Between a robot joint's gear and the next link sits the piece that measures torque. Take the centre of the gear's output face as datum. The gear offers twelve M5 threads on a 44 mm circle, and its turning ring reaches out to 72 mm diameter. A tube nose 18 mm across stands in the middle. The link's seat lies 10 mm above the datum: a 108 mm pilot bore, eight M5 screws on a 98 mm circle, 11° to each side of the diagonals, and a hole for a 3 mm dowel on one diagonal. Peak torque is 218 N m, with 218 N m of tilting at the same time. Two independent readings are wanted, from gauges 5.5 mm square, and their small circuit board must ride on the piece, as must a clip for the joint's wires. 2,000 a year.

The piece must bend measurably under torque and still carry the tilting. I make it one plate, 10 mm thick, with a hub, a rim and eight straight spokes between. Aluminium strains about three times as much as steel, and 7075-T6 has the strength. The disc is turned, then the windows are milled.

Each spoke is 13 mm wide and 9.5 thick. At 218 N m the mean shear is 218,000 / (8 × 35.5 × 13 × 9.5) = 6.2 MPa. As beams they see about 24 MPa from torque and 67 from tilting, before the notch effect at the roots, which have 2.6 mm fillets. Peak root stress is still to be tested.

The underside is relieved by 0.5 mm outside the hub; otherwise the spokes would rest on the gear's ring and the reading would be false. Three of the four tongues on the rim carry the board, so it doesn't stiffen the spokes. The rim is tapped for the link's screws.

The part in CadQuery (millimetres):

```python
"""Large sensor plate."""

import math
import cadquery as cq

CLEAR = {2: 2.2, 2.5: 2.7, 3: 3.4, 4: 4.5, 5: 5.5, 6: 6.6, 8: 9}
LINK_FIT = 0.05
LEAD = 0.4
DOWEL = (3, 6)
DOWEL_SEAT = 3.5
DOWEL_PRESS = 0.02
TUBE_NOSE_R = 9
RIM_ANGLES = [45 + 90 * k + side * 11 for k in range(4) for side in (-1, 1)]
DOWEL_ANGLE, SPOKES, SPOKE_RELIEF, TONGUES, TONGUE = 45, 8, 0.5, (0, 90, 180, 270), 5
HUB_SCREWS = range(15, 360, 30)

plate, plate_r, rim_screw_r, rim_r, hub_r, hub_screw_r = 10, 54, 49, 44, 27, 22
spoke, spoke_root, screw = 13, 2.6, (5, 16)
gauge_r, tongue_r = (hub_r + rim_r) / 2, rim_r - 4


def circle_of(r, angles):
    return [(r * math.cos(math.radians(a)), r * math.sin(math.radians(a))) for a in angles]


def ream(body, places, d, depth):
    """Blind dowel holes, drilled 1 deeper."""
    return (
        body.pushPoints(places).hole(d, depth)
        .pushPoints(places).hole(round(d) - 0.2, depth + 1)
    )


def sensor_outline():
    """Hub and rim of the torque sensor, joined by shear spokes."""
    rim = cq.Workplane("XY").circle(plate_r - LINK_FIT).circle(rim_r).extrude(plate)
    hub = cq.Workplane("XY").circle(hub_r).extrude(plate)
    spokes = (
        cq.Workplane("XY")
        .polarArray(gauge_r, 180 / SPOKES, 360, SPOKES)
        .rect(rim_r - hub_r + 3, spoke)
        .extrude(plate)
    )
    # the rim's tongues carry the gauge board and a cable clip
    tongues = (
        cq.Workplane("XY")
        .polarArray(tongue_r + 3, 0, 360, len(TONGUES))
        .slot2D(6 + TONGUE, TONGUE)
        .extrude(plate)
    )
    return (
        hub.union(spokes).union(rim).union(tongues)
        .edges("|Z")
        .filter(lambda e: abs(e.Center().y) > 1
                and round(math.hypot(e.Center().x, e.Center().y), 3) in (hub_r, rim_r))
        .fillet(spoke_root)
    )


def sensor_blank():
    """Only the hub lies on the gear's output."""
    r, boss = plate_r - LINK_FIT, hub_r - 0.5
    return (
        cq.Workplane("XZ")
        .polyline([
            (TUBE_NOSE_R + LEAD, 0),
            (boss, 0),
            (boss, SPOKE_RELIEF),
            (r - LEAD, SPOKE_RELIEF),
            (r, SPOKE_RELIEF + LEAD),
            (r, plate - LEAD),
            (r - LEAD, plate),
            (TUBE_NOSE_R + LEAD, plate),
            (TUBE_NOSE_R, plate - LEAD),
            (TUBE_NOSE_R, LEAD),
        ])
        .close()
        .revolve(360, (0, 0, 0), (0, 1, 0))
    )


body = (
    sensor_outline()
    .intersect(sensor_blank())
    .faces(">Z").workplane(origin=(0, 0, 0))
    .pushPoints(circle_of(hub_screw_r, HUB_SCREWS)).hole(CLEAR[screw[0]])
    .pushPoints(circle_of(rim_screw_r, RIM_ANGLES)).hole(screw[0])
)
body = ream(body, circle_of(rim_screw_r, [DOWEL_ANGLE]), DOWEL[0] - DOWEL_PRESS, DOWEL_SEAT)
result = body.pushPoints(circle_of(tongue_r, TONGUES)).hole(2.5)
```
